We need 200 right-hand movable tail surfaces a year for a drone that cruises at 70 km/h. The surface swings 20° each way behind a fixed panel, whose edge stands at least 0.4 mm ahead of the hinge line. Along the hinge line from the panel's root, the cut-out ends at 326 mm, and the first 25 mm stay free for the fuselage. The tail section is 12 mm thick at the hinge line inboard and 10 mm outboard, and ends 53 to 49 mm aft in a 3 mm edge. Three nylon hinge points, 3 mm thick and reaching 16 mm aft, sit at 45, 170 and 280; their knuckles need 5 mm holes, 2.5 mm deep from the hinge line. A 2 mm thick horn, reaching 22 mm aft of the hinge line, is glued in from below at 96.5 to 98.5. The servo can put 0.4 N m through it. Expect dew and knocks.

At most about 12 mm thick, the surface has little inside worth coring, so it is solid moulded bead foam. That makes a simple mould and gives the horn and hinges foam to hold on to all round.

It runs from 29 to 325 mm, leaving 1 mm at the outer end. The nose starts 0.3 mm behind the hinge line and is bevelled 21° above and below: 20° of throw and one to spare before the bevel stands upright, still over 0.6 mm clear of the panel.

The horn's slot is open below and goes 1.5 mm past the middle plane, so the glue has both faces of the horn to grip. Hinge holes are drilled in a jig, because three axes must lie on one line. They are 3.1 mm wide and 16.5 mm deep from the hinge line, which still leaves over 2.5 mm of foam at their tips, with the 5 mm counterbores for the knuckles.

The part in CadQuery (millimetres):

```python
"""Right ruddervator."""

import math
import cadquery as cq

DRAFT = 1.5  # of the foam mouldings
GLUE = 0.1  # bond line
DRILL_POINT = 118
EDGE_T = 3
TAIL = [(0, -158, 53, 20, 0), (130, -141, 51, 18, 0), (239, -122, 50, 16, 0), (284, -111, 49, 15, 0),
        (322, -91, 49, 13, 0), (349, -62, 48, 10, 0), (372, -16, 48, 6, 0), (388, 34, 47, 4, 0)]
RUDDER_X, RUDDER_HINGES, TAIL_SERVO_X = (29, 325), (45, 170, 280), 80
THROW = 20
HINGE_GAP = 0.3
HINGE_D = 3
HINGE_L = 16
KNUCKLE_D = 5
KNUCKLE_L = 2.5
ARM_X, ARM_T = 16.5, 2
HORN_L = 22
HORN_DEEP = 1.5


def faired(rows, count):
    """Rows at even steps on curves that pass through the given ones without overshoot."""
    steps = [math.hypot(b[0] - a[0], max(abs(v - u) for u, v in zip(a[1:], b[1:]))) for a, b in zip(rows, rows[1:])]
    rates = [[(v - u) / h for u, v in zip(a, b)] for a, b, h in zip(rows, rows[1:], steps)]
    inner = [[2 * p * q / (p + q) if p * q > 0 else 0 for p, q in zip(a, b)] for a, b in zip(rates, rates[1:])]
    slopes, marks, out = [rates[0], *inner, rates[-1]], [0], []
    for step in steps:
        marks.append(marks[-1] + step)
    for i in range(count):
        s = i * marks[-1] / (count - 1)
        k = min(sum(mark <= s for mark in marks), len(steps)) - 1
        t, h = (s - marks[k]) / steps[k], steps[k]
        out.append([(1 + 2 * t) * (1 - t) ** 2 * a + t * (1 - t) ** 2 * h * p + t * t * (3 - 2 * t) * b + t * t * (t - 1) * h * q
                    for a, b, p, q in zip(rows[k], rows[k + 1], slopes[k], slopes[k + 1])])
    return out


def aerofoil(x, front, back, thick, rise, edge=EDGE_T):
    """A symmetrical four-digit section with a blunt trailing edge; nose and tail lie on the chord line."""
    chord, points = back - front, []
    for k in range(-12, 13):
        u = 1 - math.cos(k * math.pi / 24)
        half = 5 * (thick - 0.3 * edge) * (0.2969 * u ** 0.5 - 0.126 * u - 0.3516 * u ** 2 + 0.2843 * u ** 3 - 0.1036 * u ** 4) + edge / 2 * u
        points.append(cq.Vector(x, front + chord * u, rise + math.copysign(half, k)))
    return cq.Wire.assembleEdges([
        cq.Edge.makeSpline(points, parameters=list(range(25))),
        cq.Edge.makeLine(points[-1], points[0]),
    ])


def drilled(x, d, depth):
    """A hole aft from the hinge line that ends in the point of a twist drill."""
    point = d / 2 / math.tan(math.radians(DRILL_POINT / 2))
    return (
        cq.Workplane("XY", origin=(x, 0, 0))
        .polyline([(0, 0), (d / 2, 0), (d / 2, depth), (0, depth + point)])
        .close()
        .revolve(360, (0, 0, 0), (0, 1, 0))
    )


SLOPE = math.tan(math.radians(DRAFT))

tail_skin = cq.Solid.makeLoft([aerofoil(*row) for row in faired(TAIL, 24)])

# The stretch between two stations; both ends lean away from the chord plane by the draft.
x0, x1 = RUDDER_X
high = 30
lean = high * SLOPE
span = (
    cq.Workplane("XZ")
    .polyline([(x0, 0), (x0 + lean, -high), (x1 - lean, -high), (x1, 0), (x1 - lean, high), (x0 + lean, high)])
    .close()
    .extrude(400, both=True)
)

# The control surface; its nose is bevelled for the throw.
high, nose = 15, HINGE_GAP
bevel = high * math.tan(math.radians(THROW + 1))
piece = (
    cq.Workplane("YZ", origin=(x0 - 5, 0, 0))
    .polyline([(nose, 0), (nose + bevel, -high), (nose + 90, -high), (nose + 90, high), (nose + bevel, high)])
    .close()
    .extrude(x1 - x0 + 10)
    .intersect(span)
    .intersect(cq.Workplane(obj=tail_skin))
)

# A drafted pocket for the horn, open downward.
depth = HORN_DEEP + 20
flare = depth * SLOPE
width, length = ARM_T + 2 * GLUE, HORN_L + 3 + 2 * GLUE
horn_slot = (
    cq.Workplane("XY", origin=(TAIL_SERVO_X + ARM_X + ARM_T / 2, (HORN_L - 3) / 2, HORN_DEEP))
    .rect(width, length)
    .workplane(offset=-depth)
    .rect(width + 2 * flare, length + 2 * flare)
    .loft(ruled=True)
)
piece = piece.cut(horn_slot)

# Jig-drilled from the hinge line: the knuckle's counterbore and the hinge point's hole.
for x in RUDDER_HINGES:
    piece = piece.cut(drilled(x, KNUCKLE_D, KNUCKLE_L)).cut(drilled(x, HINGE_D + GLUE, HINGE_L + 0.5))

result = piece.mirror("YZ")
```
